A robot car's wheel hangs on this shaft, which takes the last gear reduction and turns at 200 rpm. With z from the gearbox's inner face toward the wheel, plain 5.6 mm bearings lie at z 0 to 2.8 and 17.4 to 19.6. An idler with a 5.55 mm bore runs loose on the shaft between z 7.5 and 13.9. The driving pinion has 13 teeth, module 0.5, shifted +0.3, at z 13.6 to 16.7, and turns at 492 rpm 11.17 mm away. Schools' wheels need both ends 5.4 mm round with flats 3.7 apart, reaching 9 mm beyond the 18.6 mm wide case; a 2.2 mm tapping screw enters 6.7 mm into the wheel's end. At z 45.3, 32.3 mm below the axis, the floor pushes up with 4.4 N and, at stall, forward and outward with 2.4 N each. Indoors, greased; 20,000 a year.

I make gear and shaft one acetal moulding, so no joint has to pass the stall torque. Acetal slides well in plain bearings.

The ratio of 2.46 calls for 32 teeth. They stand at z 14.05 to 16.5, just above the idler, with a shift of −0.3 to suit the pinion. A 7.5 mm collar runs on to z 17.25 and leaves 0.15 mm to the case wall, so the gear's teeth never rub there.

The shaft stays fully round from z −1 to 19.6, through both bearings, and the flats begin outside. That is the weakest section: √((4.4 × 25.7 + 2.4 × 32.3)² + (2.4 × 25.7)²) / 10 mm³ = 20 MPa, which acetal bears.

A bore enters from each end, 1.9 mm wide and narrowing toward the middle. It gives the wheel's screw its thread and keeps the shaft's wall under 2 mm thick, so it sinks less as it cools. Chamfered ends find the wheel's socket.

The model, in CadQuery:

```python
"""Output shaft. The standard TT shaft, 5.4 with flats of 3.7 at both ends, in one with its gear."""

import math
import cadquery as cq

CASE_W = 18.6
SHAFT_D, SHAFT_FLATS, SHAFT_OUT, SHAFT_PILOT = 5.4, 3.7, 9, 1.9
BEARING_BOSS = 1
MODULE, PRESSURE_ANGLE, BACKLASH = 0.5, 20, 0.08
OUTPUT_WHEEL = (32, -0.3)
OUTPUT_Z = (14.05, 16.5, 17.25)
LEAST_DRAFT, LEAD_IN = 0.55, 0.3


def level(z):
    return cq.Workplane("XY", origin=(0, 0, z))


def double_d(d, flats, z, length):
    """A round bar with two flats, which face y."""
    bar = level(z).circle(d / 2).extrude(length)
    return bar.intersect(level(z).rect(d + 1, flats).extrude(length))


def gear_outline(gear, z):
    """Involute spur teeth; the first stands on x."""
    teeth, shift = gear
    angle, pitch_r = math.radians(PRESSURE_ANGLE), MODULE * teeth / 2
    base_r, root_r = pitch_r * math.cos(angle), pitch_r - MODULE * (1.25 - shift)
    tip_r = pitch_r + MODULE * (shift + 1)
    half_tooth = (MODULE * (math.pi / 2 + 2 * shift * math.tan(angle)) - BACKLASH / 2) / (2 * pitch_r)

    def flank(r, k, side):
        roll = math.acos(min(1, base_r / r))
        half = half_tooth + math.tan(angle) - angle - math.tan(roll) + roll
        a = 2 * math.pi * k / teeth + side * half
        return (r * math.cos(a), r * math.sin(a))

    middle_r = (base_r + tip_r) / 2
    outline = level(z).moveTo(*flank(root_r, 0, -1))
    for k in range(teeth):
        outline = (
            outline.lineTo(*flank(base_r, k, -1))
            .threePointArc(flank(middle_r, k, -1), flank(tip_r, k, -1))
            .lineTo(*flank(tip_r, k, 1))
            .threePointArc(flank(middle_r, k, 1), flank(base_r, k, 1))
            .lineTo(*flank(root_r, k, 1))
        )
        if k < teeth - 1:
            outline = outline.lineTo(*flank(root_r, k + 1, -1))
    return outline.close()


under, top, collar = OUTPUT_Z
shaft = (
    level(-BEARING_BOSS).circle(SHAFT_D / 2).extrude(CASE_W + 2 * BEARING_BOSS)
    .union(double_d(SHAFT_D, SHAFT_FLATS, -SHAFT_OUT, CASE_W + 2 * SHAFT_OUT))
    .union(gear_outline(OUTPUT_WHEEL, under).extrude(top - under))
    .union(level(top).circle(7.5 / 2).extrude(collar - top))
)
shaft = shaft.faces("<Z or >Z").edges().chamfer(LEAD_IN)

# the pilots narrow from both ends and meet in the middle
pilot_r = SHAFT_PILOT / 2
middle_r = pilot_r - (CASE_W / 2 + SHAFT_OUT) * math.tan(math.radians(LEAST_DRAFT))
pilots = (
    cq.Workplane("XZ")
    .polyline([
        (0, -SHAFT_OUT),
        (pilot_r, -SHAFT_OUT),
        (middle_r, CASE_W / 2),
        (pilot_r, CASE_W + SHAFT_OUT),
        (0, CASE_W + SHAFT_OUT),
    ])
    .close()
    .revolve(360, (0, 0, 0), (0, 1, 0))
)

result = shaft.cut(pilots)
```
